The ram of a hydraulic floor jack turns oil pressure into a push on the lifting arm. Lengths are from the cylinder's floor with the ram home, where its end rests on that floor.

- Cylinder: honed bore of 38 mm.
- Oil at 67 MPa when lifting the rated load, 70 MPa at most.
- Piston seal, bought as a set: a stretchable cup of 28 × 38 × 7 mm and a split back-up ring 2 mm thick behind it.
- Front cap: a 28 mm bore guides the rod past an O-ring. The cap's inner face is at 111 mm and stops the ram after 82 mm of stroke.
- Arm: pushed through a 19 mm pin centred at 153.5 mm, between two cheeks 29 mm apart.
- Thrust: 76 kN when lifting the rated load, 69 kN when holding it.
- The rod is bare outside the cap in damp, dusty air.
- 50,000 a year.

The ram is one piece turned from C45 bar: piston, rod and eye. The stop sets the piston's front shoulder at 111 − 82 = 29 mm. At 70 MPa with nothing on the saddle, that shoulder meets the cap with 79 kN.

The piston is 37.9 mm, so the gap that the seal has to bridge is at most 0.1 mm. Behind the end face is a 28 mm seat, 10 mm long, for the cup and its ring, which need 9 mm. A 30 mm lip with a tapered front holds them. The cup stretches over it and the split ring opens, so no separate retainer is needed.

The rod is 27.9 mm, fits between the cheeks and carries 76,000/611 = 124 MPa when lifting. The pin's hole is 19 mm, reamed, and the rod ends 14 mm beyond its centre. The thrust presses on the piston side of the hole, so the thin walls beside it carry little.

Piston and rod are ground and hard chromed, for the seals and against rust.

CAD program (OpenSCAD, mm):

```openscad
// Ram.

$fn = 96;

PLAY = 0.1;  // off the diameters of piston and rod, which slide in their bores
RAM_PIN = 19;
BORE = 38;
ROD_D = 28;
CUP_SEAL = [28, 7];
PISTON_L = 29;
RAM_EYE = 153.5;
RAM_NOSE = 14;

// A round piece from its outline of [radius, z].
module turned(outline) {
    rotate_extrude() polygon(outline);
}

CUP_BACK = 3 + CUP_SEAL[1] + 1;
BACKING_T = 2;
CUP_SEAT = CUP_BACK + BACKING_T;
RAM_OUTLINE = [
    [0, 0],
    [CUP_SEAL[0] / 2, 0],
    [CUP_SEAL[0] / 2 + 1, 1],
    [CUP_SEAL[0] / 2 + 1, 3],
    [CUP_SEAL[0] / 2, 3],
    [CUP_SEAL[0] / 2, CUP_SEAT],
    [(BORE - PLAY) / 2, CUP_SEAT],
    [(BORE - PLAY) / 2, PISTON_L],
    [(ROD_D - PLAY) / 2, PISTON_L],
    [(ROD_D - PLAY) / 2, RAM_EYE + RAM_NOSE - 2],
    [ROD_D / 2 - 1, RAM_EYE + RAM_NOSE],
    [0, RAM_EYE + RAM_NOSE]
];

module ram() {
    difference() {
        turned(RAM_OUTLINE);
        translate([0, 0, RAM_EYE])
            rotate([90, 0, 0])
                cylinder(d = RAM_PIN, h = 2 * ROD_D, center = true);
    }
}

ram();
```
